One end of a paint roller hangs on this arm, which slides in the frame's crossbar to set the width. Measured from the frame's centre, the crossbar is a channel 22.3 mm wide and 5 mm deep that ends at 147.5 mm. A spacer of 6.5 mm radius stands at the centre, and a cover over the first 61 mm makes the room 10 mm deep. An M6 bolt with a 6.2 mm square neck, 3 mm long with R1 corners, clamps the arm. The bolt stands at 115 mm when the arm's inner face is at 157.5 mm, and at 135 mm when it is at 275 mm; the arm must stop there both ways. The roller's pin has an 8 mm shoulder and a 6.1 mm knurled tail that flares to 7.5 mm. Its axis lies 93 mm forward of the channel's floor, and it takes 25 N crosswise. Wet use; 60,000 a year, left and right.

The arm is an L bent from 22 × 6 mm bar, which runs in the channel with 0.3 mm of play. It is symmetrical about its mid-width, so one part turned over serves both sides. At 60,000 a year a progressive die pierces, bends and parts it from strip. 5052-H32 aluminium takes the bend at an inside radius of 11 mm, and is anodised.

The slot is 6.8 mm wide, which keys the bolt's neck, and 106 mm long. Its round ends stop the neck after 97.5 mm of travel. The 6 mm thickness exceeds the neck's length, so the bolt's head really clamps. Beside the slot, 25 N × 140 mm gives 38 MPa.

The sliding leg is 150.5 mm long and ends 0.5 mm short of the spacer when closed. A 2 mm bevel on that end leads it under the cover. The pin's hole is drilled to 6 mm for a press fit and countersunk for the flare.

The model, in CadQuery:

```python
"""Arm. One part for both sides; its origin is the corner of the two inner faces."""

from math import radians, sqrt, tan
import cadquery as cq

BOLT_X = 115
BOLT_TRAVEL = 20
ARM_W, ARM_T, ARM_R = 22, 6, 11
REACH, TIP, TIP_R = 87, 10, 12
OPENING_MIN = 315
OPENING_MAX = 550
LEG = 150.5  # closed, the sliding leg ends 0.5 short of the spacer
LEAD_IN, LEAD_ANGLE = 2, 30  # a bevel on the leg's end leads a slack arm in under the cover
SLOT_W = 6.8
PIN_HOLE, PIN_SINK = 6, 7.5
NECK = 6.2
NECK_R = 1
NECK_LEAD = NECK / 2 - NECK_R - sqrt((SLOT_W / 2 - NECK_R) ** 2 - (NECK / 2 - NECK_R) ** 2)
SLOT_FROM, SLOT_TO = BOLT_X + BOLT_TRAVEL - OPENING_MAX / 2 - NECK_LEAD, BOLT_X - OPENING_MIN / 2 + NECK_LEAD

arm = (
    cq.Workplane("XY")
    .polyline([(-LEG, LEAD_IN), (LEAD_IN / tan(radians(LEAD_ANGLE)) - LEG, 0), (0, 0), (0, -REACH - TIP),
               (ARM_T, -REACH - TIP), (ARM_T, ARM_T), (-LEG, ARM_T)])
    .close()
    .extrude(ARM_W / 2, both=True)
    .edges(cq.selectors.NearestToPointSelector((0, 0, 0)))
    .fillet(ARM_R)
    .edges(cq.selectors.NearestToPointSelector((ARM_T, ARM_T, 0)))
    .fillet(ARM_R + ARM_T)
)

# rounded tip
tip_round = cq.Workplane("YZ").center(TIP_R - REACH - TIP, 0).circle(TIP_R).extrude(ARM_T)
tip_waste = (
    cq.Workplane("YZ")
    .center(TIP_R - REACH - TIP - (TIP_R + 1) / 2, 0)
    .rect(TIP_R + 1, ARM_W)
    .extrude(ARM_T)
    .cut(tip_round)
)
arm = arm.cut(tip_waste)

slot = (
    cq.Workplane("XZ")
    .center((SLOT_FROM + SLOT_TO) / 2, 0)
    .slot2D(SLOT_TO - SLOT_FROM + SLOT_W, SLOT_W)
    .extrude(-ARM_T)
)
arm = arm.cut(slot)

arm = (
    arm.copyWorkplane(cq.Workplane("YZ", origin=(ARM_T, 0, 0)))
    .pushPoints([(-REACH, 0)])
    .cskHole(PIN_HOLE, PIN_SINK, 90)
)

result = arm
```
